We need the back half of a 23 g flying astronaut's body, 200,000 a year. Datum: floor midway between the soles; x right, y back, z up. It closes on the front half at y = 0, where the helmet is 48 wide and 46 high, centred at z 49.

Front-half posts, Ø2.6, take 1.2 × 4 mm screws (head Ø2.3) from behind. At each, you clamp a part whose back face lies at:
- (±22.4, z 49.7): y −2.3
- (±7.8, z 65.6): y 7.3
- (−6.5, z 27) and (4, z 10.2): y 8.0

Posts stand 0.4 mm past those faces.

Two masts leave the helmet, leaning 25° left and right from (1, 6.5, 27). Each reaches up to 5.3 mm inboard of its axis and 1.8 mm behind it; outboard there is only the turning shaft, Ø1.5, on the axis itself. A 2 × 1.5 mm switch lever at (2.5, z 23) slides 2 mm sideways and ends at y 16.5. A 7.5 × 2.5 mm micro-USB socket at (0, z 17) ends at y 14.4. On the seam, the two halves also hold two infrared sensors that look down through the soles, in Ø4.7 caps at (±11.6, y 0) from z 0.5 to 6.4, and a 0.8 mm light board in the crown, with its underside at z 68.6 and its back edge at y 2.6. Our tools have no slides, and large shells under 0.8 mm don't fill. Expect half-metre falls.

Weight rules this shell, so the ABS wall is 0.8 mm on the body and 0.85 mm on the helmet. It is injection moulded and drawn straight back, and every opening follows that direction.

The mast slots run open to the seam, so the shell slides on from behind over masts already in place. The six screws sit in wells 2.9 mm wide. Each well has a 0.9 mm floor, which leaves 3.1 mm of screw in the post, and a 0.4 mm recess that centres on the post's end. The two wells at the ears reach forward past the seam to their clamped faces.

A backpack, 20 × 20 mm with its face at y 15.3, makes room for switch and socket. The lever stands 1.2 mm proud for a finger and has a 6 × 2.5 mm slot. The socket's opening is 8.2 × 3.2 mm. Two raised ribs flank them.

The part in CadQuery (millimetres):

```python
"""Rear shell."""

import cadquery as cq
from math import cos, radians, sin, tan

FRONT, BACK = -1, 1  # the shells part on y = 0
LEFT, RIGHT = -1, 1  # as seen facing the visor
SIDES = (LEFT, RIGHT)
ON_BASE = (True, True, False)
WALL = 0.85
BODY_WALL = 0.8  # below the helmet
RIB = 0.9  # at its tip
DRAFT = 0.65
SLOT_PLAY = 0.2  # round what lies loose in a slot
HELMET_Z, HELMET_R, HELMET_HALF_W = 49, 23, 24
HELMET_DEPTH = 20.5
EAR_Z, EAR_X = 49.7, 26.6
EAR_BASE_R, EAR_FACE_R = 7.5, 5.3
SEAM_X, GROOVE_W, GROOVE_DEPTH = 11.2, 0.5, 0.15
TRUNK_DEPTH = 0.72
COLLAR_R, COLLAR_Z = 19.1, (27.5, 34)
CHEST_R, WAIST_R = 16.4, 18.1
BELT_R, BELT_Z = 19.3, (10.8, 14.7)
HIP_R, CROTCH_Z, HIP_DEPTH = 17.8, 7, 0.72
LEG_X, LEG_R = 9.4, (4.7, 5.9)
BOOT_X, BOOT_Z, BOOT_R = 11.6, 2.6, 7.3
BOOT_REACH = 0.2  # to the centre of the heel
SOLE_R, SOLE_H = 7.9, 3.4
HAND_R, WRIST_R = 5, 3.8
ARM_L, SHOULDER_R = {LEFT: 12.5, RIGHT: 15.5}, {LEFT: 4.7, RIGHT: 4.9}  # each arm ends inside the trunk
HAND_AT = {LEFT: (-22.2, 19.8), RIGHT: (24.3, 35.3)}
RAISED_SHOULDER, SHOULDER_RELIEF_R = (16.4, 0, 33.5), 2.2  # blunts the inner edge where arm and helmet meet
ARM_ANGLE = {LEFT: 52, RIGHT: 220}  # from the hand to the shoulder, against +x
PACK_Z, PACK_W, PACK_H, PACK_Y, PACK_BEVEL = 23, 20, 20, 15.3, 1.6
POD_Z, POD_W, POD_H, POD_Y = 20.4, 26.5, 9.5, 12.6
STRAP_X, STRAP_Z, STRAP_W, STRAP_H = 6.5, (15.4, 28.6), 1.2, 0.4  # two raised ribs beside switch and socket
MAST_X, MAST_Y = 1, 6.5
APEX, LEAN = (MAST_X, MAST_Y, 27), 25
STRUT_OFFSET, FRAME_T = 4.4, 1.6
STRUT_W = {LEFT: 1.8, RIGHT: 1.5}
STRUT_ROOT_T = {LEFT: 3.6, RIGHT: 3}
SHAFT_D = 1.5
UPPER_BUSH_AT = 36.5
EAR_Y = -3.1
SCREW_D = 1.2
POST_D = 2.6
POST_PLAY = 0.2
WELL_D, WELL_WALL, WELL_FLOOR, WELL_RECESS = 2.9, 0.8, 0.9, 0.4
EAR_SCREW_X, CROWN_SCREW_X, CROWN_SCREW_Z = 22.4, 7.8, 65.6
EAR_SCREWS = [(side * EAR_SCREW_X, EAR_Z) for side in SIDES]
CROWN_SCREWS = [(side * CROWN_SCREW_X, CROWN_SCREW_Z) for side in SIDES]
PACK_SCREW = (-6.5, 27)
HIP_SCREW = (4, 10.2)  # closes the legs; the charging socket lies on the line between these two
BOARD_T = 0.8
BOARD_Y = 7.2
SWITCH_AT = (2.5, 23)
SOCKET_AT = (0, 17)
SOCKET_SHELL = (7.5, 2.5, 6.4)
LIGHT_BOARD_Y = (-4, 2.6)
LIGHT_BOARD_Z = 68.6
LIGHT_BOARD_NOTCH = (1, 1.2)
SENSOR_L = 4.2
SENSOR_FLANGE_T = 1
SENSOR_TIP_Z = 0.7
CAP_BORE, CAP_WALL, CAP_NOTCH_D, CAP_Z = 3.7, 0.5, 1.9, 0.5  # a black cap over each sensor leaves it open only downward; the ribs over it are notched for the legs
CAP_D, CAP_TOP = CAP_BORE + 2 * CAP_WALL, SENSOR_TIP_Z + SENSOR_L + SENSOR_FLANGE_T + CAP_WALL
SLIDE_SWITCH_LEVER_X = 2  # lever size along the travel
SLIDE_SWITCH_LEVER_Y = 1.5  # lever size across
SLIDE_SWITCH_TRAVEL = 2  # travel from one position to the next


def facing(way, y, x=0, z=0):
    """A plane at (x, y, z) whose own z points to the front or to the back."""
    return cq.Plane((x, y, z), (-way, 0, 0), (0, way, 0))


def flare(depth):
    return depth * tan(radians(DRAFT))


WELLS = [  # x and z of each screw, and y of the back of what it clamps: mast frame or main board
    *[(x, z, y + FRAME_T / 2) for screws, y in ((EAR_SCREWS, EAR_Y), (CROWN_SCREWS, MAST_Y)) for x, z in screws],
    *[(x, z, BOARD_Y + BOARD_T) for x, z in (PACK_SCREW, HIP_SCREW)],
]
SCREW_SEAT = WELL_RECESS + WELL_FLOOR  # behind that face
BOOTS = [(side * BOOT_X, 0) for side in SIDES]
HIDDEN = (0, -1, 0)
MIDDLE_Y = -0.2  # just past the seam, which gives the flanks draft
OUTLINE_PLANE = cq.Plane((0, MIDDLE_Y, 0), HIDDEN, (-1, 0, 0))


def beyond(plane):
    """All the room on the side to which the plane's normal points."""
    return cq.Workplane(plane).rect(200, 200).extrude(100)


def stretched(body, by_x, by_y, middle_y=0):
    """Scaled in x and y about a point on the y axis."""
    matrix = cq.Matrix([[by_x, 0, 0, 0], [0, by_y, 0, middle_y * (1 - by_y)], [0, 0, 1, 0]])
    return cq.Workplane(obj=body.val().transformGeometry(matrix))


def cone(plane, low_r, high_r, height):
    """A cone that stands on a plane."""
    return cq.Workplane(obj=cq.Solid.makeCone(low_r, high_r, height).moved(cq.Location(plane)))


def flared_bar(plane, width, height, length, spread):
    """A bar that grows by the spread on every side."""
    return (
        cq.Workplane(plane)
        .rect(width, height)
        .workplane(offset=length)
        .rect(width + 2 * spread, height + 2 * spread)
        .loft()
    )


def helmet(inset=0):
    """A ball, a little wider than high."""
    radius = HELMET_R - inset
    ball = cq.Workplane(cq.Plane((0, 0, HELMET_Z), HIDDEN, (1, 0, 0))).sphere(radius)
    return stretched(ball, (HELMET_HALF_W - inset) / radius, (HELMET_DEPTH - inset) / radius)


def oval_body(outline, radius, depth, inset):
    """Half an outline turned about z and flattened from front to back, with an even wall."""
    body = outline.revolve(360, (0, 0, 0), (0, 1, 0))
    return stretched(body, 1, (depth * radius - inset) / (radius - inset), MIDDLE_Y)


def trunk(inset=0):
    """Belt, chest and collar."""
    belt, belt_low, belt_high = BELT_R - inset, BELT_Z[0] + inset, BELT_Z[1] - 0.8 * inset
    waist, chest, collar_low, collar_high = WAIST_R - inset, CHEST_R - 1.2 * inset, COLLAR_Z[0] + inset, COLLAR_Z[1] - inset
    edge = 1.1 - 0.7 * inset
    outline = (
        cq.Workplane(OUTLINE_PLANE)
        .moveTo(chest, collar_high)
        .lineTo(0, collar_high + 4)
        .lineTo(0, belt_low - 2)
        .lineTo(belt - edge, belt_low)
        .sagittaArc((belt, belt_low + edge), -0.22 * edge)
        .lineTo(belt, belt_high - edge)
        .sagittaArc((waist, belt_high), -0.22 * edge)
        .sagittaArc((chest, collar_low), -0.3)
        .threePointArc((COLLAR_R - inset, (collar_low + collar_high) / 2), (chest, collar_high))
        .close()
    )
    return oval_body(outline, WAIST_R, TRUNK_DEPTH, inset)


def hips(inset=0):
    radius, low, top = HIP_R - inset, CROTCH_Z + inset, BELT_Z[0] + 2
    corner = (HIP_R - 4, low + 0.3), (radius - 0.5, CROTCH_Z + 2.4 + 0.3 * inset)
    outline = (
        cq.Workplane(OUTLINE_PLANE)
        .moveTo(*corner[1])
        .lineTo(radius, top)
        .lineTo(0, top + 1)
        .lineTo(0, low)
        .lineTo(*corner[0])
        .sagittaArc(corner[1], -0.6 + 0.2 * inset)
        .close()
    )
    return oval_body(outline, HIP_R, HIP_DEPTH, inset)


def footprint(radius):
    """Half the width of a boot's plan, at the front end of its flank and at the round heel."""
    return radius + tan(radians(2)), radius - BOOT_REACH * tan(radians(2))


def boot(inset):
    """Sole and upper, about the boot's own middle."""
    flank, heel = footprint(SOLE_R - inset)
    draft = radians(DRAFT)
    sole = (
        cq.Workplane("XY", origin=(0, 0, SOLE_H - inset))
        .moveTo(-flank, -1)
        .lineTo(flank, -1)
        .lineTo(heel, BOOT_REACH)
        .threePointArc((0, BOOT_REACH + heel), (-heel, BOOT_REACH))
        .close()
        .extrude(-(SOLE_H + 1))
        .intersect(beyond(cq.Plane((0, 0, inset), (1, 0, 0), (0, -sin(draft), cos(draft)))))  # draft of the sole
        .faces("<Z")
        .edges("not <Y")
        .fillet(1 - inset / 2)
    )
    if not inset:
        sole = sole.faces(">Z").edges("not <Y").fillet(0.45)

    flank, heel = footprint(BOOT_R - inset)
    upper = (
        cq.Workplane(cq.Plane((0, 0, BOOT_Z), (0, 0, -1), (1, 0, 0)))
        .moveTo(0, -1)
        .lineTo(flank, -1)
        .lineTo(heel, BOOT_REACH)
        .radiusArc((0, BOOT_REACH + heel), -heel)
        .close()
        .revolve(360, (0, 0, 0), (0, 1, 0))
        .intersect(beyond(cq.Plane((0, 0, SOLE_H / 2))))
    )
    return sole.union(upper)


def ear_pod(inset):
    """About the x axis, on the right."""
    base, face, end = EAR_BASE_R - 1.2 * inset, EAR_FACE_R - 0.7 * inset, EAR_X - inset
    pod = (
        cq.Workplane("XY")
        .moveTo(EAR_X - 4, -base)
        .lineTo(EAR_X - 8, -(base + 0.2))
        .lineTo(EAR_X - 8, 0)
        .lineTo(end + 0.2, 0)
        .lineTo(end + 0.2, -face)
        .sagittaArc((EAR_X - 4, -base), 0.4)
        .close()
        .revolve(360, (0, 0, 0), (1, 0, 0))
        .intersect(beyond(cq.Plane((end, 0, 0), (0, 0, 1), (-1, -tan(radians(1)), 0))))  # draft of the face
    )
    if not inset:
        pod = pod.faces(">X").edges().fillet(0.8)
    return pod


def bevelled_block(z, width, height, y, bevel, inset):
    """A block on the back with cut corners, draft, and a bevel round its face."""
    sections = ((-1, 0.5 - inset), (y - bevel - 0.4 * inset, -inset), (y - inset, -bevel - 0.4 * inset))
    wires = []
    for at, grow in sections:
        w, h, cut = width / 2 + grow, height / 2 + grow, 2.4 + 0.6 * grow
        corners = [
            (w, cut - h), (w, h - cut), (w - cut, h), (cut - w, h),
            (-w, h - cut), (-w, cut - h), (cut - w, -h), (w - cut, -h),
        ]
        wires.append(cq.Wire.makePolygon([cq.Vector(-u, at, z + v) for u, v in corners], close=True))
    return cq.Workplane(obj=cq.Solid.makeLoft(wires, True))


def figure(inset, helmet_inset=None):
    """The back half of the whole figure as one solid."""
    body = helmet(helmet_inset or inset).union(trunk(inset)).union(hips(inset))
    for side in SIDES:
        ear = ear_pod(inset).rotate((0, 0, 0), (0, 1, 0), 90 - side * 90).translate((0, 0, EAR_Z))
        leg = cone(cq.Plane((side * LEG_X, 0, SOLE_H - 0.4), HIDDEN, (0, 0, 1)), LEG_R[0] - inset, LEG_R[1] - inset, 6)
        body = body.union(ear).union(leg).union(boot(inset).translate((side * BOOT_X, 0, 0)))
        (x, z), angle = HAND_AT[side], radians(ARM_ANGLE[side])
        arm = cq.Plane((x, 0, z), HIDDEN, (cos(angle), 0, sin(angle)))
        body = body.union(cq.Workplane(arm).sphere(HAND_R - inset))
        body = body.union(cone(arm, WRIST_R - inset, SHOULDER_R[side] - inset, ARM_L[side]))
    body = body.union(bevelled_block(PACK_Z, PACK_W, PACK_H, PACK_Y, PACK_BEVEL, inset))
    body = body.union(bevelled_block(POD_Z, POD_W, POD_H, POD_Y, PACK_BEVEL, inset))
    return body.intersect(beyond(facing(BACK, 0)))


def grooves():
    """The two lines over the helmet."""
    return (
        cq.Workplane("XY", origin=(0, 0, COLLAR_Z[1] + 0.8))
        .pushPoints([(side * SEAM_X, 0) for side in SIDES])
        .box(GROOVE_W, 3 * HELMET_R, 2 * HELMET_R, centered=ON_BASE)
        .cut(helmet(GROOVE_DEPTH))
    )


def seam_openings():
    """Notches in the rim for the sensors, and slots for the masts."""
    notches = cq.Workplane("XY", origin=(0, 0, -1)).pushPoints(BOOTS).circle(CAP_BORE / 2).extrude(3)
    lean = radians(LEAN)
    for side in SIDES:
        inner, outer, end = -STRUT_OFFSET - STRUT_W[side] / 2 - SLOT_PLAY, SHAFT_D / 2 + 0.5, STRUT_ROOT_T[side] / 2 + 0.1
        outboard = cq.Vector(side * cos(lean), 0, -sin(lean))
        up = cq.Vector(side * sin(lean), 0, cos(lean))
        middle = cq.Vector(*APEX) + outboard * ((inner + outer) / 2) + up * (UPPER_BUSH_AT + 5) + cq.Vector(0, end, 0)
        length = MAST_Y + end + 1
        slot = flared_bar(cq.Plane(middle, outboard, (0, -1, 0)), outer - inner, 10, length, length * tan(radians(1)))
        notches = notches.union(slot)
    return notches


def rib(at, size):
    """A rib that runs out to the wall from its tip, which lies at y = 0."""
    length = HELMET_R - 5
    return flared_bar(facing(BACK, 0, *at), *size, length, flare(length))


def fittings():
    """Wells and ribs, trimmed in the middle of the wall."""
    inside = rib((0, LIGHT_BOARD_Z + 1.5), (RIB, 5))
    for side in SIDES:
        inside = inside.union(rib((side * BOOT_X, CAP_TOP), (RIB, 2)))
    radius = WELL_D / 2 + WELL_WALL
    for x, z, y in WELLS:
        inside = inside.union(cone(facing(BACK, y, x, z), radius, radius + flare(26), 26))
    room = figure(WALL / 2).union(
        cq.Workplane(facing(FRONT, 0, 0, HELMET_Z)).box(3 * HELMET_R, 2 * HELMET_Z, HELMET_R, centered=ON_BASE)
    )
    return inside.intersect(room)


def seats():
    """Room in the soles and ribs for the sensors' caps and their leads, and for the light board."""
    caps = cq.Workplane("XY", origin=(0, 0, CAP_Z)).pushPoints(BOOTS).circle(CAP_D / 2 + 0.02).extrude(CAP_TOP - CAP_Z)
    leads = cq.Workplane("XY", origin=(0, 0, CAP_Z)).pushPoints(BOOTS).circle(CAP_NOTCH_D / 2).extrude(CAP_TOP + 1.2)
    front, back = LIGHT_BOARD_Y[0] + LIGHT_BOARD_NOTCH[1], LIGHT_BOARD_Y[1]
    board = cq.Workplane("XY", origin=(0, (front + back) / 2, LIGHT_BOARD_Z + BOARD_T / 2)).box(
        2, back - front + SLOT_PLAY, BOARD_T + SLOT_PLAY
    )
    return caps.union(leads).union(board)


rear = (
    figure(0)
    .cut(grooves())
    .cut(figure(BODY_WALL, WALL))
    .cut(cq.Workplane(cq.Plane(RAISED_SHOULDER, HIDDEN, (0, 0, 1))).sphere(SHOULDER_RELIEF_R))
    .union(fittings())
    .cut(seam_openings())
    .cut(seats())
)

straps = (
    cq.Workplane(facing(BACK, PACK_Y - 0.1, 0, sum(STRAP_Z) / 2))
    .pushPoints([(side * STRAP_X, 0) for side in SIDES])
    .slot2D(STRAP_Z[1] - STRAP_Z[0], STRAP_W, 90)
    .extrude(STRAP_H + 0.1, taper=15)
)
rear = rear.union(straps)

# the holes down which the screws go
for x, z, y in WELLS:
    rear = rear.cut(cone(facing(BACK, y + SCREW_SEAT, x, z), WELL_D / 2, WELL_D / 2 + flare(HELMET_R), HELMET_R))
for x, z, y in WELLS:
    rear = rear.copyWorkplane(cq.Workplane(facing(FRONT, y, x, z))).cboreHole(
        SCREW_D + 0.2, POST_D + POST_PLAY, WELL_RECESS, 2
    )

# openings for the switch's lever and the micro-USB plug
lever_opening = (
    cq.Workplane(facing(BACK, PACK_Y, *SWITCH_AT))
    .rect(SLIDE_SWITCH_LEVER_X + SLIDE_SWITCH_TRAVEL + 2, SLIDE_SWITCH_LEVER_Y + 1)
    .extrude(-2)
)
plug_opening = (
    cq.Workplane(facing(BACK, PACK_Y, *SOCKET_AT))
    .rect(SOCKET_SHELL[0] + 0.7, SOCKET_SHELL[1] + 0.7)
    .extrude(-2)
    .edges("|Y")
    .fillet(0.6)
)

result = rear.cut(lever_opening).cut(plug_opening)
```
